Both ailerons of a wing panel turn on one long aluminium tube, 20 mm outside and 18 mm inside, which weighs 0.3 kg. It lies loose in its holes, so that it can be drawn out at the wing's root when a surface is damaged. Something has to stop it from sliding and from turning along with the ailerons. A block with an M3 thread is bonded to a rib, 16 mm from the tube's axis, its face level with the tube's end. The tube and whatever is fixed to it must pass a keyhole in the next rib: a 23 mm hole on the axis, joined to a 15 mm hole centred 15 mm from it. An M3 × 8 screw is to do the holding; 80 pieces a year.

I fix an ear to the tube's end, and one screw through it stops both movements. The loads are only the tube's inertia and the friction of the bushes, so PA12 is ample, and printing makes plug and ear in one piece without a tool.

The plug is 17.8 mm in diameter and goes 12 mm into the tube with a 0.1 mm glue line. It is bored out to a 2 mm wall. A flange of 20 mm, no larger than the tube, stops it at the end.

From this flange an ear 9 mm wide and 4 mm thick reaches out to a 3.4 mm hole, 16 mm from the axis. Its rounded tip ends at 20.5 mm, and the keyhole reaches to 22.5 mm, so tube and ear come out together. The ear lies flat on the threaded block, and the screw doesn't bend it.

The model, in FreeCAD:

```python
"""Aileron keeper."""

import FreeCAD as App
import Part
from FreeCAD import Vector

BOND = 0.1
AILERON_TUBE = (20, 1)
KEEPER_EAR = 16
KEEPER_T = 4
KEEPER_GRIP = 12
CLEAR = {3: 3.4, 4: 4.5, 5: 5.5, 6: 6.6, 8: 9}
d = AILERON_TUBE[0]
plug = AILERON_TUBE[0] - 2 * (AILERON_TUBE[1] + BOND)

r = 9 / 2
a = Vector(0, -r, -KEEPER_T)
b = Vector(KEEPER_EAR, -r, -KEEPER_T)
tip = Vector(KEEPER_EAR + r, 0, -KEEPER_T)
c = Vector(KEEPER_EAR, r, -KEEPER_T)
e = Vector(0, r, -KEEPER_T)
outline = Part.Wire([
    Part.LineSegment(a, b).toShape(),
    Part.Arc(b, tip, c).toShape(),
    Part.LineSegment(c, e).toShape(),
    Part.LineSegment(e, a).toShape(),
])
ear = Part.Face(outline).extrude(Vector(0, 0, KEEPER_T))

part = Part.makeCylinder(d / 2, KEEPER_T, Vector(0, 0, -KEEPER_T))
part = part.fuse(ear).removeSplitter()
part = part.cut(Part.makeCylinder(CLEAR[3] / 2, KEEPER_T + 2, Vector(KEEPER_EAR, 0, -KEEPER_T - 1)))
part = part.fuse(Part.makeCylinder(plug / 2, KEEPER_GRIP)).removeSplitter()
part = part.cut(Part.makeCylinder(plug / 2 - 2, KEEPER_T + KEEPER_GRIP + 2, Vector(0, 0, -KEEPER_T - 1)))

result = part.removeSplitter()
Part.show(result)
```
